Two of these arches, 400 a year, stand inside a drone's dome and stop it being pushed onto the electronics. Heights are over the hub's upper plate.

Each arch stands 36 mm off the centre. It snaps onto a 2 mm thick ring whose top is at 50 mm. The ring has slots 2.2 mm wide, open outward, with roots 61 mm to each side of the arch's middle. Two crossing arches of 2 mm sheet are already in place, 36 mm to each side of the middle. Their notches open upward, and yours must drop into them, meeting at 75 mm height.

The dome's inner skin is a sphere of 96 mm radius centred 3 mm up. Stay inside it without touching. The load is an occasional knock from above, and no tools or screws should be needed.

Since the crossing arches open upward, this one's two half laps open downward and it goes in last. I rout it from 2 mm phenolic laminate, to suit the ring's slots.

The outer edge is an arc of 80 mm radius with its crown at 89 mm, about 2.4 mm inside the dome. The crown is 8 mm deep. That depth is set by the laps, which leave about 4 mm of laminate above them, the weakest section.

Shoulders rest on the ring's top. Below them a 2.2 mm notch takes the ring's edge, and a barb catches 0.6 mm under it. The legs run on down to 28 mm and taper to 1.6 mm at the tips. Their sloping inner edges spread the arch as it is pressed down, until the barbs spring under the ring. The notch has a round end, which a cutter can make, set to bear on the ring's corners.

The model, in FreeCAD:

```python
"""Long hoop. Lies flat: its y is the height over the hub's upper plate."""

import math
import FreeCAD as App
import Part
from FreeCAD import Vector

SHEET = 2
POST_L = 48
HOOP_OFFSET = 36  # each hoop's plane from the centre
HOOP_R, HOOP_CROWN = 80, 89
HOOP_CROWN_W = 8
HOOP_SHOULDER, HOOP_SEAT = 53, 61  # half spans: where it lies on the ring, and the root of the ring's slot
HOOP_TIP_H, HOOP_TIP_W = 28, 1.6
HOOP_BARB, HOOP_LAND = 0.6, 1  # hooks under the ring
LAP_H = 75  # the half laps meet here
SLOT_W = SHEET + 0.2
NOTCH_SET = 0.4  # the round end of a hoop's notch starts this far short of its seat, and bears on the other piece's corners
lap_opens = -1


def line(a, b):
    return Part.LineSegment(Vector(*a), Vector(*b)).toShape()


def arc(a, b, c):
    return Part.Arc(Vector(*a), Vector(*b), Vector(*c)).toShape()


seat = POST_L + SHEET
hook, root = seat - SLOT_W, HOOP_SEAT - NOTCH_SET
tip = math.sqrt(HOOP_R**2 - (HOOP_TIP_H - HOOP_CROWN + HOOP_R) ** 2)

outer = arc((-tip, HOOP_TIP_H), (0, HOOP_CROWN), (tip, HOOP_TIP_H))
inner = arc((-HOOP_SHOULDER, seat), (0, HOOP_CROWN - HOOP_CROWN_W), (HOOP_SHOULDER, seat))
sides = []
for s in (-1, 1):
    barb = s * (HOOP_SEAT - HOOP_BARB)
    points = [(s * root, hook), (barb, hook), (barb, hook - HOOP_LAND), (s * (tip - HOOP_TIP_W), HOOP_TIP_H), (s * tip, HOOP_TIP_H)]
    sides.append([
        line((s * HOOP_SHOULDER, seat), (s * root, seat)),
        arc((s * root, seat), (s * (root + SLOT_W / 2), seat - SLOT_W / 2), (s * root, hook)),
    ] + [line(a, b) for a, b in zip(points, points[1:])])
left, right = sides
profile = Part.Wire([inner] + right + [outer] + left[::-1])
crescent = Part.Face(profile).extrude(Vector(0, 0, SHEET))

r = SLOT_W / 2
lap_y = LAP_H + lap_opens * (HOOP_CROWN_W + NOTCH_SET)
low, high = lap_y - HOOP_CROWN_W, lap_y + HOOP_CROWN_W
for x in (-HOOP_OFFSET, HOOP_OFFSET):
    slot = Part.Wire([
        line((x + r, low), (x + r, high)),
        arc((x + r, high), (x, high + r), (x - r, high)),
        line((x - r, high), (x - r, low)),
        arc((x - r, low), (x, low - r), (x + r, low)),
    ])
    crescent = crescent.cut(Part.Face(slot).extrude(Vector(0, 0, SHEET)))

result = crescent
Part.show(result)
```
